Under the hub of a cargo drone hangs a deck with two battery packs, 14 kg in all. Four of these parts carry most of it, each between the flat underside of a rail and the deck's top face, 115 mm below. An M4 screw comes through the rail and reaches 8.5 mm past its underside; another comes up through the deck and reaches 8 mm past its top. The packs slide by with their sides 6.8 mm from the line through the two screws. In flight each part sees about 65 N of pull and, in a hard stop, 40 N sideways. Outdoor use; 240 a year.

Solid 6061 bar, 10 mm in diameter, does the job with two short operations on a lathe. Its radius of 5 mm leaves 1.8 mm to the sliding pack, so the post also guides the pack without rubbing on it.

The sideways load governs. With both ends clamped flat, 40 N × 57.5 mm = 2.3 N m; on the 69 mm³ left around the thread at the chamfered end that is 33 MPa, far below the yield of 6061. The 65 N pull adds almost nothing.

Both ends are faced to 115 mm and tapped M4, 12 mm deep, so neither screw bottoms. The ends are the same and it can go in either way up. A 0.5 mm chamfer takes the sharp edge off each end.

The part in FreeCAD (millimetres):

```python
"""Deck post."""

import FreeCAD as App
import Part
from FreeCAD import Vector

PITCH = {2: 0.4, 2.5: 0.45, 3: 0.5, 4: 0.7, 5: 0.8, 6: 1.0, 10: 1.0}  # M10 is the fine thread
LEAD_IN = 0.5
POST_D = 10
POST_L = 115


def bore(shape, spot, direction, d, depth):
    """A round hole that runs from a spot along a direction."""
    return shape.cut(Part.makeCylinder(d / 2, depth, spot, direction))


def tapped(shape, spot, direction, d, depth):
    """Blind thread, with the tap drill three pitches deeper."""
    shape = bore(shape, spot, direction, d, depth)
    return bore(shape, spot, direction, d - PITCH[d], depth + 3 * PITCH[d])


POST_THREAD = 12
d = POST_D
length = POST_L

post = Part.makeCylinder(d / 2, length)
post = post.makeChamfer(LEAD_IN, [e for e in post.Edges if isinstance(e.Curve, Part.Circle)])
post = tapped(post, Vector(0, 0, length), Vector(0, 0, -1), 4, POST_THREAD)
post = tapped(post, Vector(0, 0, 0), Vector(0, 0, 1), 4, POST_THREAD)

result = post
Part.show(result)
```
